The can of a button cell is its plus pole, and we can reach it only from the side. Please design the spring that does so, 500,000 a year.

Datum: the seat of the contact, at the axis of a 1.5 mm plastic stud that is melted over to fix it. The cell stands upright with its axis 9.8 mm from the stud. It is 11.25 to 11.6 mm across, and its can reaches from 5 to 10 mm below the seat. The pocket's far wall is about 5.95 mm beyond the cell's axis, so a small cell can be pushed that way. The slot down to the can narrows from 3.8 mm at its top to 3.5 mm at its bottom. Cells are pushed in from below and must not catch on the spring.

The toy shakes at 140 Hz and draws up to 0.2 A. One wire, 0.6 mm over its sleeve, is soldered on beside the stud.

The leaf has to hang down beside the cell and press sideways. It is stamped from spring steel 0.2 mm thick, 3.2 mm wide, and nickel plated. Past the foot it bends down by 78 degrees and runs 6.7 mm, to about the middle of the can's height.

Free, it stands 0.8 mm inside the largest cell's outline. The smallest cell has a radius 0.175 mm less and can shift 0.325 mm to the far wall, which leaves 0.3 mm of preload. The force on the largest is estimated at 1.4 N.

The last 1.6 mm bends a further 47 degrees, away from the cell. A cell coming from below meets this slope and pushes the leaf aside, and the contact is made on a smooth bend.

The foot is 4.2 x 4.4 mm with a 1.6 mm hole for the stud. A tag at its side has a 0.8 mm hole for the wire.

The part in CadQuery (millimetres):

```python
"""Plus contact."""

import math
import cadquery as cq

RIB = 1.0
CELL_D = 11.6
STRIP_T, STRIP_R, LEAF_W, FOOT_W, FOOT_L, FOOT_R, TAG_L, TAG_W, TAG_HOLE_D = 0.2, 0.8, 3.2, 4.4, 4.2, 0.4, 2.2, 2, 0.8
STUD_HOLE_D = 1.6
TAG_HOLE_Y = FOOT_W / 2 + TAG_L / 2
PLUS_TAG = 1
STUD_Y = 9.8
LEAF_ROOT = 2.4
LEAF_TIP = 1.6
PLUS_BENDS = (-78, -47)
PRELOAD = 0.8
PLUS_LEAF = (STUD_Y - CELL_D / 2 + PRELOAD - LEAF_ROOT - STRIP_R - STRIP_T) / math.cos(math.radians(PLUS_BENDS[0]))


def contact_foot(side):
    """The flat part of a contact, about its stud's hole: the foot, and at that side a tag with a hole for the wire."""
    tag = (
        cq.Workplane("XY")
        .box(TAG_W, 2 * TAG_L, STRIP_T, centered=(True, True, False))
        .edges("|Z")
        .fillet(FOOT_R)
        .translate((0, side * FOOT_W / 2, 0))
    )
    return (
        cq.Workplane("XY")
        .box(FOOT_L, FOOT_W, STRIP_T, centered=(True, True, False))
        .edges("|Z")
        .fillet(FOOT_R)
        .union(tag)
        .cut(cq.Workplane("XY").circle(STUD_HOLE_D / 2).extrude(STRIP_T))
        .cut(cq.Workplane("XY").center(0, side * TAG_HOLE_Y).circle(TAG_HOLE_D / 2).extrude(STRIP_T))
    )


def ahead(point, distance, angle):
    """The point that far along the strip's direction at that angle."""
    a = math.radians(angle)
    return point[0] + distance * math.cos(a), point[1] + distance * math.sin(a)


# the strip's direction after each bend, and the bends' pivots below it
leaf_angle = PLUS_BENDS[0]
tip_angle = sum(PLUS_BENDS)
root_pivot = (LEAF_ROOT, -STRIP_R)
tip_pivot = ahead(root_pivot, PLUS_LEAF, leaf_angle)
end = ahead(tip_pivot, LEAF_TIP, tip_angle)
inner, outer = STRIP_R, STRIP_R + STRIP_T
start_x = FOOT_L / 2 - RIB / 2

leaf = (
    cq.Workplane("XZ")
    .moveTo(start_x, 0)
    .lineTo(LEAF_ROOT, 0)
    .threePointArc(ahead(root_pivot, inner, 90 + leaf_angle / 2), ahead(root_pivot, inner, 90 + leaf_angle))
    .lineTo(*ahead(tip_pivot, inner, 90 + leaf_angle))
    .threePointArc(
        ahead(tip_pivot, inner, 90 + (leaf_angle + tip_angle) / 2), ahead(tip_pivot, inner, 90 + tip_angle)
    )
    .lineTo(*ahead(end, inner, 90 + tip_angle))
    .lineTo(*ahead(end, outer, 90 + tip_angle))
    .lineTo(*ahead(tip_pivot, outer, 90 + tip_angle))
    .threePointArc(
        ahead(tip_pivot, outer, 90 + (leaf_angle + tip_angle) / 2), ahead(tip_pivot, outer, 90 + leaf_angle)
    )
    .lineTo(*ahead(root_pivot, outer, 90 + leaf_angle))
    .threePointArc(ahead(root_pivot, outer, 90 + leaf_angle / 2), (LEAF_ROOT, STRIP_T))
    .lineTo(start_x, STRIP_T)
    .close()
    .extrude(LEAF_W / 2, both=True)
)

result = contact_foot(PLUS_TAG).union(leaf)
```
